- The cover of a small printer's case; it frames a touch screen.
- Axes from the middle of the case's lower end: x out through the screen, y back, z up.
- Case: joint at x 10.5, outline 86 × 132 mm, corners R6. A lip 1 thick and 2 high stands up inside a 1.5 mm margin.
- Case screws: 2.9 mm tapping, at y ±37, z 5 and 127, reaching 9 mm past the joint.
- Screen: 67.2 × 105.5 × 4.2 mm, front at x 23.5, centred at z 66; picture 54 × 95, in a window of 62 × 100. The case backs its rim at x 19.3.
- Latch: its end is at x 13, y −37, z 28.25, and must stop after 5.75 mm. Its 3.6 mm spring bears at x 22.
- Sockets cross the joint: top, x 13, y −20 (opening 8 × 8) and 14 (11 × 32); back, x 10, z 22 (9 × 16).
- Two grooves, 0.8 wide and 0.4 deep, run on from the case's front at z 6 and 124, and end at x 22.
- Handled daily; 150 a year.

A finger will press and wipe this face all day, so the screen must sit straight and its edge must not catch. The window is 62 × 100 and flares outward at 30°. The glass overlaps it by at least 2.6 mm all round, wide enough for a frame of tape. The case's ribs hold the glass's front at x 23.5, level with the wall's inner face, where a tape would have no depth. So the glass's seat is sunk 0.5 mm into the wall for a 0.5 mm tape, and the flare starts from there; 1.5 mm of wall stays behind the step. A rim 2 mm high locates the glass with 0.3 mm of play, and a shallow step outside frames the window.

The shell is 15.5 deep with 2.5 mm walls. A rebate at the joint takes the case's lip with 0.25 mm of play outside it and at its end, so both outlines meet. Four 7 mm bosses have 2.3 mm pilots, 10.5 deep. Whole bosses would touch the lip's inner face and leave it no play, and the cover might jam; so each is cut back 0.25 mm from the lip over its first 2.25 mm, which leaves at least 1.1 mm round the pilot. The screws come from the case's side, and none shows on this face.

A block inside stops the latch at x 18.75, and a hole in it seats the spring at x 22. This saves a separate bracket. The sockets' openings are cut partly here and partly in the case.

With such inner detail and 150 a year, I print it from PA12 powder.

The model, in FreeCAD:

```python
"""Printer bezel. The cover round the screen."""

import math
import FreeCAD as App
import Part
from FreeCAD import Vector

PILOT = {2.2: 1.7, 2.9: 2.3}
PRINTER_W, PRINTER_D, PRINTER_H, PRINTER_R, PRINTER_WALL, SEAM_X = 52, 86, 132, 6, 2.5, 10.5
GROOVE = 0.8
PANEL_X = (-22, 22)
PANEL_TOP = 124
PANEL_CORNER = 3
RIGHT = PRINTER_W / 2
FRONT = -PRINTER_D / 2
BACK = PRINTER_D / 2
LIP_T, LIP_H, LIP_PLAY = 1, 2, 0.25
CASE_SCREWS = [(y, z) for y in (-37, 37) for z in (5, PRINTER_H - 5)]
SCREEN_L, SCREEN_W, SCREEN_T, WINDOW_L, WINDOW_W = 105.5, 67.2, 4.2, 100, 62
WINDOW_STEP = 4.5
TAPE_T = 0.5  # between the glass and the wall
LATCH_END = 13
LATCH_Z = 28.25
LATCH_TRAVEL = 5.75
SPRING_D = 3.6
SPRING_X1 = 22
SPRING_Y = -37
BOARD_T = 1.6
MAIN_X = 4.9  # underside of the main board, which carries the sockets
POWER_Y, SENSOR_Y, USB_Z, PORT_H = -20, 14, 22, 6.5
PORT_X = MAIN_X + BOARD_T + PORT_H


def block(x0, x1, y0, y1, z0, z1):
    """A box between limits."""
    return Part.makeBox(x1 - x0, y1 - y0, z1 - z0, Vector(x0, y0, z0))


def rod(d, at, way, length):
    """A round bar from a point along a direction."""
    return Part.makeCylinder(d / 2, length, Vector(*at), Vector(*way))


def rounded_outline(x, width, height, radius):
    """A rounded rectangle at a constant x, centred on the printer's front view."""
    y, z = width / 2 - radius, height / 2 - radius
    corners = []
    for i, (cy, cz) in enumerate([(y, z), (-y, z), (-y, -z), (y, -z)]):
        angles = [math.radians(90 * i + a) for a in (0, 45, 90)]
        corners.append([Vector(x, cy + radius * math.cos(a), PRINTER_H / 2 + cz + radius * math.sin(a))
                        for a in angles])
    edges = []
    for i, points in enumerate(corners):
        edges.append(Part.Arc(*points).toShape())
        edges.append(Part.makeLine(points[2], corners[(i + 1) % 4][0]))
    return Part.Wire(edges)


def printer_slice(x0, x1, inset=0):
    """The printer's outline, less an inset, between two planes of constant x."""
    outline = rounded_outline(x0, PRINTER_D - 2 * inset, PRINTER_H - 2 * inset, PRINTER_R - inset)
    return Part.Face(outline).extrude(Vector(x1 - x0, 0, 0))


def printer_ports():
    """Openings that case and bezel share: power jack, DE-9 socket and USB-A socket."""
    top, board = PRINTER_H - PRINTER_WALL, MAIN_X + BOARD_T
    return [block(PORT_X - 4, PORT_X + 4, POWER_Y - 4, POWER_Y + 4, top - 1, PRINTER_H + 1),
            block(PORT_X - 5.5, PORT_X + 5.5, SENSOR_Y - 16, SENSOR_Y + 16, top - 1, PRINTER_H + 1),
            block(board - 1, board + 8, BACK - PRINTER_WALL - 1, BACK + 1, USB_Z - 8, USB_Z + 8)]


def panel_lines():
    """The fine grooves along the top and the foot of the front, across case and bezel."""
    left, right = PANEL_X
    top = [(left, PANEL_TOP), (right - PANEL_CORNER, PANEL_TOP), (right, PANEL_TOP - PANEL_CORNER), (right, PANEL_TOP - PANEL_CORNER + 1.4 * GROOVE),
           (right - PANEL_CORNER + 0.4 * GROOVE, PANEL_TOP + GROOVE), (left, PANEL_TOP + GROOVE)]
    profile = Part.makePolygon([Vector(x, FRONT, z) for x, z in top + top[:1]])
    return [Part.Face(profile).extrude(Vector(0, GROOVE / 2, 0)),
            block(left, right, FRONT, FRONT + GROOVE / 2, PRINTER_R, PRINTER_R + GROOVE)]


outer, room = printer_slice(SEAM_X, RIGHT), printer_slice(SEAM_X, RIGHT - PRINTER_WALL, PRINTER_WALL)
rebate = printer_slice(SEAM_X, SEAM_X + LIP_H + LIP_PLAY, PRINTER_WALL - LIP_T - LIP_PLAY)
within_lip = printer_slice(SEAM_X, SEAM_X + LIP_H + LIP_PLAY, PRINTER_WALL + LIP_PLAY)
inside, middle, inner, lines = RIGHT - PRINTER_WALL, PRINTER_H / 2, BACK - PRINTER_WALL, panel_lines()
seat = inside + TAPE_T

bezel = outer
for x, size in ((RIGHT, 2), (SEAM_X, 0.4)):
    bezel = bezel.makeChamfer(size, [e for e in bezel.Edges if abs(e.CenterOfMass.x - x) < 1e-4])
bezel = bezel.cut(room)
for y, z in CASE_SCREWS:
    bezel = bezel.fuse(rod(7, (SEAM_X, y, z), (1, 0, 0), inside - SEAM_X)).removeSplitter()
    bezel = bezel.cut(rod(PILOT[2.9], (SEAM_X, y, z), (1, 0, 0), 10.5))
bezel = bezel.fuse(block(LATCH_END + LATCH_TRAVEL, inside, -inner, -SCREEN_W / 2 - 0.3, LATCH_Z - 5, LATCH_Z + 5)).removeSplitter()  # the latch's stop and spring seat
bezel = bezel.cut(rebate.cut(within_lip))  # it cuts the bosses back from the lip, too

# a rim locates the screen
rim_y, rim_z = (SCREEN_W + 3.6) / 2, (SCREEN_L + 3.6) / 2
bezel = bezel.fuse(block(inside - 2, inside, -rim_y, rim_y, middle - rim_z, middle + rim_z)).removeSplitter()

# the glass's seat, sunk into the wall for the tape
glass_y, glass_z = (SCREEN_W + 0.6) / 2, (SCREEN_L + 0.6) / 2
bezel = bezel.cut(block(seat - TAPE_T - SCREEN_T - 0.5, seat, -glass_y, glass_y, middle - glass_z, middle + glass_z))
bezel = bezel.cut(rod(SPRING_D + 0.6, (SEAM_X, SPRING_Y, LATCH_Z), (1, 0, 0), SPRING_X1 - SEAM_X))

flare = (RIGHT - seat) * math.tan(math.radians(30))
window = Part.makeLoft([rounded_outline(seat, WINDOW_W, WINDOW_L, 1),
                        rounded_outline(RIGHT, WINDOW_W + 2 * flare, WINDOW_L + 2 * flare, 1 + flare)], True, True)
bezel = bezel.cut(window)

# the step that frames the window
step = rounded_outline(RIGHT - 0.5, WINDOW_W + 2 * WINDOW_STEP, WINDOW_L + 2 * WINDOW_STEP, 2)
bezel = bezel.cut(Part.Face(step).extrude(Vector(0.5, 0, 0)))
for opening in [*printer_ports(), *lines]:
    bezel = bezel.cut(opening)

result = bezel.removeSplitter()
Part.show(result)
```
